Between the deck of a small robot and the circuit board of its distance sensor, something must hold the board level and keep its soldered pins off the deck. With the datum midway between the two 2 mm clamping screws, which stand at (0, ±8.5) with x forward, 2 mm pegs pass at (-5.5, ±8.5), pins hang 1.4 mm below the board at x = -2 and 1.2 mm at x = 3.5, all within 4.5 mm of the centre line, and screw heads 3.8 mm across and 1.7 mm high stand on the deck at (6.5, ±8). The board above reaches from x = -10 to 12 and is 45 mm wide; a knock on the sensor pulls up to 51 N on one screw, and 2,000 pieces a year must need no tool.

The screws clamp through this piece, so it must be hard: a soft pad would let the sensor rock at each knock. I laser-cut it from 3 mm acrylic. That leaves 1.6 mm below the longest pins and 1.3 mm above the screw heads.

One opening serves both. A window 10 mm wide clears the two rows of pins and runs forward into a cross slot, 4.4 mm wide, that drops over the screw heads. The window's corners have a 1.5 mm radius.

Screws and pegs all pass through 3 mm holes with play, because the board and the deck locate the pegs. At least 2 mm of material stays between each hole and the opening. The outline of 21 x 30 mm lies under the board and supports it round all four clamping and locating points.

The part in CadQuery (millimetres):

```python
"""Adapter pad. A hard black spacer that keeps the adapter's pins off the deck.
The origin lies on the deck under the middle of the outline, 1 mm ahead of the point midway between the clamping screws."""

import cadquery as cq

CASTER_X, CASTER_PITCH = 42, 16
RANGER_T = 1.2
RANGER_X = 44
ADAPTER_X = 36.5
STAY_Y = 8.5
STAY_BOSS_X = -7.3
STAY_PEG_X = -12.8
PAD_L, PAD_W, PAD_T, PAD_R = 21, 30, 3, 0.5
PAD_WINDOW_X, PAD_WINDOW_W, PAD_SLOT_W, PAD_HOLE_D = -5, 10, 4.4, 3  # it clears the pins and drops over the caster's screw heads
STAY_X = RANGER_X - RANGER_T


def row(count, pitch):
    """Places of a row, about its middle."""
    return [(k - (count - 1) / 2) * pitch for k in range(count)]


def moved(at, places):
    return [(at[0] + x, at[1] + y) for x, y in places]


STAY_SCREWS, STAY_PEGS = ([(STAY_X + x, y) for y in row(2, 2 * STAY_Y)] for x in (STAY_BOSS_X, STAY_PEG_X))
PAD_HOLES = moved((-ADAPTER_X, 0), STAY_SCREWS + STAY_PEGS)

caster = CASTER_X - ADAPTER_X
slot = (
    cq.Workplane("XY")
    .center(caster, 0)
    .slot2D(CASTER_PITCH + PAD_SLOT_W, PAD_SLOT_W, 90)
    .extrude(PAD_T)
)
window = (
    cq.Workplane("XY")
    .center((PAD_WINDOW_X + caster) / 2, 0)
    .rect(caster - PAD_WINDOW_X, PAD_WINDOW_W)
    .extrude(PAD_T)
    .union(slot)
    .edges("|Z")
    .filter(lambda e: abs(abs(e.Center().y) - PAD_WINDOW_W / 2) < 0.01)
    .fillet(PAD_T / 2)
)
pad = (
    cq.Workplane("XY")
    .rect(PAD_L, PAD_W)
    .extrude(PAD_T)
    .edges("|Z")
    .fillet(PAD_R)
    .cut(window)
    .faces(">Z")
    .workplane(origin=(0, 0, 0))
    .pushPoints(PAD_HOLES)
    .hole(PAD_HOLE_D)
)

result = pad
```
